A holding brake clamps a friction disc between a sliding armature and a fixed plate. Three of these parts hold the plate off the magnet's face, and so set the working gap.

- Between magnet face and plate lie the armature, 4.8 mm, the disc, 5.0 mm, and a gap of 0.20 to 0.24 mm when new.
- An M3 screw through each clamps the plate to the magnet with about 1.5 kN.
- They stand at radius 30 mm. The disc, 53 mm across, spins inside them; the magnet's edge is at radius 34 mm.
- The armature slides 0.2 mm along them, in notches that will be cut to suit, and is dropped on from the plate's side. They keep it from turning against 2.05 N m.
- Dry, with lining dust, up to 120 °C.
- 60,000 a year.

Length is what matters here: 4.8 + 5.0 + 0.2 = 10.0 mm. The part is a plain sleeve, drilled and parted off free-cutting bar, and both ends are then ground, since any error goes straight into the gap.

The outside is 6 mm. At radius 30 mm that leaves 0.5 mm to the disc's rim and 1 mm to the magnet's edge. Bright bar already has this diameter and a smooth surface for the armature to slide on.

A 3.3 mm bore clears the M3 screw and leaves a wall of 1.35 mm. The smaller end face, inside its chamfer, is 14.3 mm², so 1.5 kN presses it with 105 MPa. The armature's torque puts 2.05 / 0.03 / 3 = 23 N on each spacer, which is little.

The outer edge has a 0.3 mm chamfer at the plate's end only, where the armature's notches go on. The other end stays square on the magnet.

CAD program (FreeCAD, mm):

```python
"""Spacer."""

import FreeCAD as App
import Part
from FreeCAD import Vector

HOUSING_AT = 111.5
SPIGOT_L = 3.5
BRAKE_AT = HOUSING_AT + SPIGOT_L
MAGNET_L = 25
AIR_GAP = 0.2
ARMATURE_T = 4.8
DISC_T = 5
SPACER_D, SPACER_BORE = 6, 3.3
POLE_FACE_AT = BRAKE_AT + MAGNET_L
ARMATURE_AT = POLE_FACE_AT + AIR_GAP
DISC_AT = ARMATURE_AT + ARMATURE_T
BRAKE_PLATE_AT = DISC_AT + DISC_T
SPACER_L = BRAKE_PLATE_AT - POLE_FACE_AT  # ground, for a new gap of 0.20 to 0.24

spacer = Part.makeCylinder(SPACER_D / 2, SPACER_L)
top_edge = [e for e in spacer.Edges if e.CenterOfMass.z > SPACER_L - 0.01]
spacer = spacer.makeChamfer(0.3, top_edge)
spacer = spacer.cut(Part.makeCylinder(SPACER_BORE / 2, SPACER_L + 2, Vector(0, 0, -1)))

result = spacer
Part.show(result)
```
